- Job: carry a 0.3 kW servo motor on its machine and hold the shaft's front bearing. Distances run back from the mounting face.
- Machine: 200 mm round seat, 130 mm pilot bore for a 3.5 mm pilot, four M10 socket screws on a 180 mm circle at 45°, heads at the back.
- Bearing: 52 mm outside, 15 wide, from 9.2 to 24.2. A keeper plate with three M4 screws on a 64 mm circle clamps it from behind. A 1.2 mm circlip turns in front of it, within 34 mm diameter.
- Lip seal: 35 mm outside, 7 wide, on a 25 mm shaft.
- Frame: a cross, 134 x 140 mm with 66 mm wings, meets the flange at 16. Its bore is 90 H7. An O-ring of 1.5 mm cord seals the joint. Four M4 tie screws at ±27.5, ±62.5 mm end here.
- Bearing load: 375 N radial, 200 N axial.
- Coolant mist; up to 60 K of warming.
- 3,000 a year.

The bearing must stay centred when warm. Grey iron grows almost like the bearing's steel, while an aluminium seat of 52 mm would open by 52 × 11×10⁻⁶ × 60 = 0.03 mm. Sand casting gives the disc, the cross-shaped pad and the annular recess in the front. Drafted walls and 2.5 mm of stock leave the working faces to the lathe.

The disc is 14 mm thick, and a 2 mm pad brings the frame's joint to 16 mm. Outside 162 mm the back is turned flat for the M10 heads. The spigot is 89.98 mm across and 8 mm long, with a groove 1.2 mm deep that squeezes the O-ring by 20%.

The bearing bore is 14.8 mm deep, so the ring stands 0.2 mm proud and the keeper really clamps it. The keeper's threads are blind, which keeps coolant out. The tie screws' threads go through, but they lie outside the O-ring. A 45 mm relief gives the circlip room.

The part in CadQuery (millimetres):

```python
"""Flange. The mounting face is at z = 0 and +Z points into the machine, so the brief's distances back are negative here."""

import math
import cadquery as cq

PITCH = {2: 0.4, 3: 0.5, 4: 0.7, 5: 0.8, 6: 1.0}  # ISO metric coarse
DRILL_POINT = 140
DRAFT = 1  # degrees, outside faces
CORE_DRAFT = 2  # degrees, inside faces
LEAD_IN = 0.5
FRAME_PLAY = 0.02  # H7/js6 at the frame's ends, which keeps both bearing seats in line with the stator
GROOVE_W = 2.1
GROOVE_DEEP = 1.2
FLANGE_D, FLANGE_T, FLANGE_CHAMFER = 200, 14, 1.5
FLANGE_BACK_D = 162  # outside this the back is turned, for the heads of four M10 socket screws
BOLT_PCD, BOLT_HOLE_D, BOLT_COUNT = 180, 11, 4
PAD_H, PAD_MARGIN, PAD_R, PAD_ROOT_R = 2, 2, 3, 1.5
PILOT_D, PILOT_H = 130, 3.5  # j6
RECESS_OUT_D, RECESS_IN_D, RECESS_Z = 114, 76, -1
FRONT_SPIGOT_D, FRONT_SPIGOT_L, FRONT_GROOVE_AT = 90, 8, 3
SEAL_D = 35
SEAL_Z = -4.5
THROAT_D, THROAT_L, CLIP_ROOM_D = 28, 2, 45
FLANGE_STOCK = 2.5
CORE_D = 102
SIDE_TIP, WING_TIP, WING_HALF = 67, 70, 33
TIE_X = 27.5
TIE_Y = 62.5
FRAME_Z = -FLANGE_T - PAD_H
FRONT_SPIGOT_Z = FRAME_Z - FRONT_SPIGOT_L
TIES = [(sx * TIE_X, sy * TIE_Y) for sx, sy in ((1, 1), (-1, 1), (-1, -1), (1, -1))]
FRONT_BEARING = (25, 52, 15, 33.6)  # 6205
KEEPER_NIP = 0.2  # the front bearing stands proud of its seat, so that the keeper clamps even one that is 0.12 narrow
FRONT_BEARING_Z = FRONT_SPIGOT_Z - KEEPER_NIP
KEEPER_PCD = 64
KEEPER_SCREWS = 3
KEEPER_THREAD = 8


def polar(radius, degrees):
    return radius * math.cos(math.radians(degrees)), radius * math.sin(math.radians(degrees))


def circle_of(pcd, count, start=0):
    return [polar(pcd / 2, start + 360 * k / count) for k in range(count)]


def slope(degrees):
    return math.tan(math.radians(degrees))


BOLTS = circle_of(BOLT_PCD, BOLT_COUNT, 45)
KEEPER_HOLES = circle_of(KEEPER_PCD, KEEPER_SCREWS, 90)


def half_section(points):
    """A half section for revolving about Z, from (radius, z) or (radius, z, corner radius)."""
    outline = [p[:2] for p in points]
    section = cq.Sketch().polygon(outline + outline[:1])
    for r, z, radius in (p for p in points if len(p) == 3):
        section = section.vertices(cq.selectors.NearestToPointSelector((r, z, 0))).fillet(radius).reset()
    return section


def turned(points):
    """The half section revolved about Z."""
    return cq.Workplane("XZ").placeSketch(half_section(points)).revolve(360, (0, 0, 0), (0, 1, 0))


def drill_depth(size, thread):
    """Full-diameter depth of the tapping hole under a thread of that depth."""
    return thread + 2 * PITCH[size]


def blind_thread(size, thread):
    """A tapped blind hole from z = 0 downward, with its tapping hole and the drill's point."""
    core, deep = (size - PITCH[size]) / 2, drill_depth(size, thread)
    return turned([(0, 0), (size / 2, 0), (size / 2, -thread), (core, -thread), (core, -deep),
                   (0, -deep - core / slope(DRILL_POINT / 2))])


def rearward(z):
    """The plane at z whose normal is -Z; its own y runs along +Y."""
    return cq.Plane(origin=(0, 0, z), xDir=(-1, 0, 0), normal=(0, 0, -1))


def pad_outline():
    """The cross behind the flange on which the frame stands."""
    return (
        cq.Sketch()
        .rect(2 * (SIDE_TIP + PAD_MARGIN), 2 * (WING_HALF + PAD_MARGIN))
        .rect(2 * (WING_HALF + PAD_MARGIN), 2 * (WING_TIP + PAD_MARGIN))
        .circle(CORE_D / 2 + PAD_MARGIN)
        .clean()
        .vertices()
        .fillet(PAD_R)
        .reset()
    )


def flange_casting():
    """The flange as it leaves the sand, with stock on its faces, pilot and spigot; its bore is left solid."""
    rim, stock, lean = FLANGE_D / 2, FLANGE_STOCK, slope(1.5 * DRAFT)
    pilot, spigot, front, rear = PILOT_D / 2 + stock, FRONT_SPIGOT_D / 2 + stock, PILOT_H + stock, FRONT_SPIGOT_Z - stock
    wall = (front - RECESS_Z) * slope(5 * CORE_DRAFT)
    casting = turned([
        (0, front), (RECESS_IN_D / 2 - wall, front), (RECESS_IN_D / 2, RECESS_Z, 3), (RECESS_OUT_D / 2, RECESS_Z, 3),
        (RECESS_OUT_D / 2 + wall, front), (pilot, front), (pilot + wall, stock, 2.5), (rim - (stock + FLANGE_CHAMFER) * lean, stock),
        (rim, -FLANGE_CHAMFER), (rim - (FLANGE_T + stock - FLANGE_CHAMFER) * lean, -FLANGE_T - stock, 2),
        (FLANGE_BACK_D / 2 + stock, -FLANGE_T - stock), (FLANGE_BACK_D / 2, -FLANGE_T), (CORE_D / 2 + 1, -FLANGE_T),
        (CORE_D / 2 + 1, FRAME_Z - stock), (spigot + wall, FRAME_Z - stock, 3), (spigot, rear), (0, rear)])
    pad = cq.Workplane(rearward(-FLANGE_T)).placeSketch(pad_outline()).extrude(PAD_H + stock, taper=CORE_DRAFT)
    casting = casting.union(pad)
    back = casting.faces("|Z").filter(lambda f: abs(f.Center().z + FLANGE_T) < 0.01).val()
    return casting.newObject(back.innerWires()[0].Edges()).fillet(PAD_ROOT_R)


def flange_front():
    """Turned outline of the mounting face and pilot, from the seal's bore outward."""
    pilot, rim = PILOT_D / 2, FLANGE_D / 2
    return [(pilot - LEAD_IN, PILOT_H), (pilot, PILOT_H - LEAD_IN), (pilot, 0), (rim - FLANGE_CHAMFER, 0), (rim + 1, -FLANGE_CHAMFER - 1)]


def flange_back():
    """Turned outline of the seat for the mounting screws, from the rim inward."""
    rim = FLANGE_D / 2
    return [(rim + 1, -FLANGE_T + FLANGE_CHAMFER + 1), (rim - FLANGE_CHAMFER, -FLANGE_T), (FLANGE_BACK_D / 2, -FLANGE_T)]


def flange_spigot():
    spigot = (FRONT_SPIGOT_D - FRAME_PLAY) / 2
    return [(spigot - LEAD_IN, FRONT_SPIGOT_Z), (spigot, FRONT_SPIGOT_Z + LEAD_IN), (spigot, FRAME_Z)]


def flange_bearing_bore():
    seat, shoulder = FRONT_BEARING[1] / 2, FRONT_BEARING_Z + FRONT_BEARING[2]
    return [(seat + LEAD_IN, FRONT_SPIGOT_Z), (seat, FRONT_SPIGOT_Z + LEAD_IN), (seat, shoulder), (CLIP_ROOM_D / 2, shoulder),
            (CLIP_ROOM_D / 2, SEAL_Z - THROAT_L), (THROAT_D / 2, SEAL_Z - THROAT_L)]


def flange_seal_bore():
    return [(SEAL_D / 2 + LEAD_IN, PILOT_H), (SEAL_D / 2, PILOT_H - 2 * LEAD_IN), (SEAL_D / 2, SEAL_Z), (THROAT_D / 2, SEAL_Z)]


groove, groove_z = FRONT_SPIGOT_D / 2 - GROOVE_DEEP, FRAME_Z - FRONT_GROOVE_AT
keeper_thread = blind_thread(4, KEEPER_THREAD).val()
keeper_threads = (
    cq.Workplane(rearward(FRONT_SPIGOT_Z))
    .pushPoints(KEEPER_HOLES)
    .eachpoint(lambda loc: keeper_thread.moved(loc), useLocalCoordinates=True)
)

flange = (
    flange_casting()
    .intersect(turned([*flange_front(), *flange_back(), (FLANGE_BACK_D / 2, FRAME_Z), *flange_spigot()[::-1], *flange_bearing_bore(),
                       *flange_seal_bore()[::-1]]))
    .cut(turned([(groove, groove_z), (groove + 2, groove_z), (groove + 2, groove_z - GROOVE_W), (groove, groove_z - GROOVE_W)]))
    .cut(keeper_threads)
    .copyWorkplane(cq.Workplane("XY", origin=(0, 0, PILOT_H)))
    .pushPoints(BOLTS)
    .hole(BOLT_HOLE_D)
    .pushPoints(TIES)
    .hole(4)
)

result = flange
```
